- Holds the inner end of a drone's arm between two hub plates. 360 a year.
- Datum: the tube's axis is x, outward; x = 0 is the middle of the held length; z is up.
- Arm tube: 50 mm outside, straying up to 0.15 mm, with a 1.5 mm aluminium wall that must not be crushed. It has a 5.1 mm hole at x = 34 on its −y side, to fix its angle.
- Plates: 3 mm thick, inner faces at z = ±30. Each has 8.4 mm holes at x = ±34, y = ±31.
- Ends of two 3 mm upright walls come in from both sides at x = −12 to −4, as near as 28.6 mm to the axis, over nearly the full height.
- Load: 410 N of lift, 1,144 mm out from x = 0, so 469 N m.
- The tube must be replaceable in a depot.
- Outdoors, dust and light rain.

A replaceable tube rules out glue, so this is a slit clamp, milled from 6061-T6. The bore is 50.2 mm, which admits a tube that strays 0.15 mm. A 2 mm slit opens one side only.

On the closed side, M8 threads 13 mm deep take screws from both plates. On the slit side, two 8.4 mm holes run right through, so that bolts through both plates draw the slit shut. Their torque is held to 17 N m for the thin tube's sake.

The plates stand 63 mm apart between mid-planes, so 469 N m puts 7.4 kN into each, or 1.9 kN on each of four M8 fasteners.

Two ribs, 16 mm thick and 76 mm wide, carry the screws. Between them the block narrows to 56 mm, which leaves the walls' ends 0.6 mm of room, and to 40 mm near the plates to save mass. An M5 thread at x = 34 takes the screw that fixes the tube's angle.

CAD program (build123d, mm):

```python
"""Root block. Screwed to both plates on one side; on the other, two bolts through the plates close its slit."""

from collections import namedtuple
from build123d import *

PITCH = {3: 0.5, 4: 0.7, 5: 0.8, 6: 1, 8: 1.25, 10: 1.5}
LEAD_IN = 0.5
BLEND = 6.5
SLIT = 2
SEAT_PLAY = 0.2
TUBE_D = 50
TUBE_SEAT = TUBE_D + SEAT_PLAY
HUB_GAP = 60
ROOT_W, ROOT_T, ROOT_CORNER = 76, 16, 3
ROOT_AT = (222, 290)  # the two ribs of an arm's clamp, which a waist joins
ROOT_RIB = (ROOT_AT[1] - ROOT_AT[0]) / 2
ROOT_WAIST = (56, 40)  # across, beside the tube and at the plates
ROOT_SCREW, ROOT_SCREW_Y, ROOT_SCREW_HOLE = 8, 31, 8.4  # the two pinch bolts are tightened to 17 N m and no more, for the thin tube's sake
LOW = (Align.CENTER, Align.CENTER, Align.MIN)
UP = (0, 0, 1)
DOWN = (0, 0, -1)
IN = (-1, 0, 0)
LEFT = (0, 1, 0)
Bore = namedtuple("Bore", "kind d at way depth lead", defaults=[0])


def facing(at, way):
    """A place whose z points along way."""
    return Plane(at, z_dir=way).location


def bore(holes):
    """Cuts these holes in the part that is being built."""
    for hole in holes:
        with Locations(facing(hole.at, hole.way)):
            Cylinder(hole.d / 2, hole.depth, align=LOW, mode=Mode.SUBTRACT)
            if hole.kind == "tap":
                Cylinder((hole.d - PITCH[hole.d]) / 2, hole.depth + 3 * PITCH[hole.d], align=LOW, mode=Mode.SUBTRACT)
            if hole.lead:
                Cone(hole.d / 2 + hole.lead, hole.d / 2, hole.lead, align=LOW, mode=Mode.SUBTRACT)


def block(x, y, z, mode=Mode.ADD):
    """A box between two values of each axis, in the part that is being built."""
    with Locations((sum(x) / 2, sum(y) / 2, sum(z) / 2)):
        Box(abs(x[1] - x[0]), abs(y[1] - y[0]), abs(z[1] - z[0]), mode=mode)


def both(half):
    return -half, half


ROOT_L = 2 * ROOT_RIB + ROOT_T
ROOT_HOLES = [Bore("bore", TUBE_SEAT, (ROOT_L / 2, 0, 0), IN, ROOT_L, LEAD_IN),
              *[Bore("tap", ROOT_SCREW, (x, -ROOT_SCREW_Y, -way[2] * HUB_GAP / 2), way, 13) for x in both(ROOT_RIB) for way in (UP, DOWN)],
              *[Bore("drill", ROOT_SCREW_HOLE, (x, ROOT_SCREW_Y, HUB_GAP / 2), DOWN, HUB_GAP) for x in both(ROOT_RIB)],
              Bore("tap through", 5, (ROOT_RIB, -ROOT_W / 2, 0), LEFT, (ROOT_W - TUBE_D) / 2 + 1)]

with BuildPart() as root:
    with BuildSketch(Plane.YZ):
        RectangleRounded(ROOT_W, HUB_GAP, ROOT_CORNER)
    extrude(amount=ROOT_L / 2, both=True)
    for across, above in zip(ROOT_WAIST, (0, ROOT_WAIST[1] / 2)):
        with BuildSketch(Plane.XY.offset(above)) as waist, GridLocations(0, across + ROOT_W, 1, 2):
            RectangleRounded(ROOT_L - 2 * ROOT_T, ROOT_W, BLEND)
        extrude(waist.sketch, HUB_GAP, dir=UP, mode=Mode.SUBTRACT)
        extrude(waist.sketch.moved(Pos(0, 0, -2 * above)), HUB_GAP, dir=DOWN, mode=Mode.SUBTRACT)
    block(both(ROOT_L), (0, ROOT_W), both(SLIT / 2), Mode.SUBTRACT)
    bore(ROOT_HOLES)

result = root.part
```
